A hydraulic cylinder swings a folding frame that lowers a pipe detector under an ROV. Its rod eye is held between two lugs on the frame; this is one lug. The datum is the frame's face.

- Frame: aluminium plate, 25 mm thick; the lug stands upright on it.
- Pin: 20 mm, its axis 37.5 mm above the face.
- Rod eye: 40 mm across and 45 mm wide, with a lug close on each side.
- At 100 bar the cylinder pulls with 4.9 kN and pushes with 8 kN. Its line stands at about 70° to the frame when folded and at about 16° when lowered.
- The pin must run true through both lugs.
- Works in seawater, eight pieces a year.

Each lug carries half the cylinder's force, 4 kN at most. I cut it by laser from 12 mm 5052-H32, which welds to the frame. On the 20 mm pin that gives 17 MPa. Above the reamed hole 14 mm of metal remain, so a pull square to the frame shears 2 x 14 x 12 = 336 mm², about 7 MPa at 2.45 kN.

The harder case is the push along the frame, which tips the lug over. Its arm is the pin's height: 4 kN x 37.5 mm = 150 N m at the weld. So the foot is spread to 90 mm along the frame, where the stress is only 9 MPa. From there the sides taper to the head, whose corners are rounded to 20 mm.

The hole is reamed together with its partner's after welding. Cut to size beforehand, the two would be pulled out of line by the heat, and the pin would bind. A hole lasered at the finished 20 mm would also leave the reamer nothing, so the laser cuts it at 18 mm, and the model shows the lug in that state. After welding, both holes are bored in line and then reamed to 20 mm, with 1 mm all round to bring them true.

The model, in FreeCAD:

```python
"""Hub lug, as cut for welding. The origin is on the pin's axis, midway through the plate; the frame's face lies at y = -37.5."""

import FreeCAD as App
import Part
from FreeCAD import Vector

PLATE = 12
PIN_D = 20
LASER_D = PIN_D - 2  # bored and reamed to the pin's size with its partner, after welding
TRACKER_T = 25
HUB_LUG = 50

foot = HUB_LUG - TRACKER_T / 2
half = 45

points = [(half, -foot), (23, 24), (-23, 24), (-half, -foot)]
outline = Part.makePolygon([Vector(x, y, -PLATE / 2) for x, y in points + points[:1]])
part = Part.Face(outline).extrude(Vector(0, 0, PLATE))

corners = [e for e in part.Edges if abs(e.CenterOfMass.z) < 0.001 and e.CenterOfMass.y > 0]
part = part.makeFillet(20, corners)

part = part.cut(Part.makeCylinder(LASER_D / 2, PLATE + 2, Vector(0, 0, -PLATE / 2 - 1)))

result = part
Part.show(result)
```
